A thumb-operated bar sets a brace's ratchet to right, locked or left by lifting one of two pawls, or neither. Positions are from the spindle's axis and the middle plane of the housing's arm.

- Guide: a 6.15 mm square hole through the 21 mm thick arm, parallel to the spindle, centred 18.1 mm out.
- Front pawl: pivots 6.85 mm out and 6.55 mm to one side. Its ear lies 0.95 to 2.45 mm in front of the middle plane, 0.2 to 1.4 mm to the same side, and reaches 16.2 mm out. Pushed further to that side, it must swing 16 degrees, and has room for 17; its tip then reaches 17.6 mm.
- Rear pawl: the same, turned half round about the arm's axis.
- Both pawls are held endways.
- A 5 mm ball presses on the bar's outer face with about 11 N and must hold three settings.
- Thumb force: 20 N at most.
- Dust, grease, frequent use; 4,000 a year.

The ears rub on this bar at every change, so I mill it from 6 mm square 16MnCr5, case harden it to 58 HRC and black it. The square section can't turn in its guide.

One notch in the inner face does the lifting. Each end has a ramp at 37 degrees to the slide for one ear, and a flat 2.55 mm from the middle for the other. That flat meets its ear after 2.55 + 0.95 = 3.5 mm, so the ears also stop the travel. The notch is 3 mm deep, which leaves 0.5 mm beyond a lifted ear's tip.

Three cross grooves of 2 mm radius, 3.5 mm apart, take the ball. They meet in crests, so there is no flat for the ball to rest on between settings. Friction of 0.1 at the ball and in the guide can still balance the bar within about 0.5 mm of a crest, with one pawl half lifted, so it must be pushed until the ball clicks in. At 31 mm long, it stands 5 mm out of each side of the arm in the middle setting, and still 1.5 mm on the side where it is pushed in.

CAD program (CadQuery, mm):

```python
"""Selector.

The origin is the middle of the bar, 18.1 mm out from the spindle's axis and, in the
middle setting, on the arm's middle plane. X points away from the spindle, Y to the
front pawl's side and Z to the front, along the slide.
"""

import math
import cadquery as cq

PAWL_GAP = 0.05
EAR_AT = 0.9
SELECTOR_W = 6
SELECTOR_L = 31
SHIFT = 3.5
SELECTOR_EDGE, RAMP = 0.8, 37
NOTCH_END = SHIFT - PAWL_GAP - EAR_AT
NOTCH_HALF = [(NOTCH_END, -SELECTOR_W), (NOTCH_END, 0), (NOTCH_END + SELECTOR_W / math.tan(math.radians(RAMP)), SELECTOR_W)]
NOTCH = NOTCH_HALF + [(-along, -across) for along, across in NOTCH_HALF]
DIMPLE_D = 4
DIMPLE_DEPTH = 1.1
DIMPLE_AT = SELECTOR_W / 2 + DIMPLE_D / 2 - DIMPLE_DEPTH


selector = cq.Workplane("XY").box(SELECTOR_W, SELECTOR_W, SELECTOR_L).edges("|Y").chamfer(SELECTOR_EDGE)

notch = cq.Workplane("ZY").polyline(NOTCH).close().extrude(SELECTOR_W)
selector = selector.cut(notch)

# the dimples overlap slightly, so each is cut on its own
for z in (-SHIFT, 0, SHIFT):
    dimple = cq.Workplane("XZ").center(DIMPLE_AT, z).circle(DIMPLE_D / 2).extrude(SELECTOR_W, both=True)
    selector = selector.cut(dimple)

result = selector
```
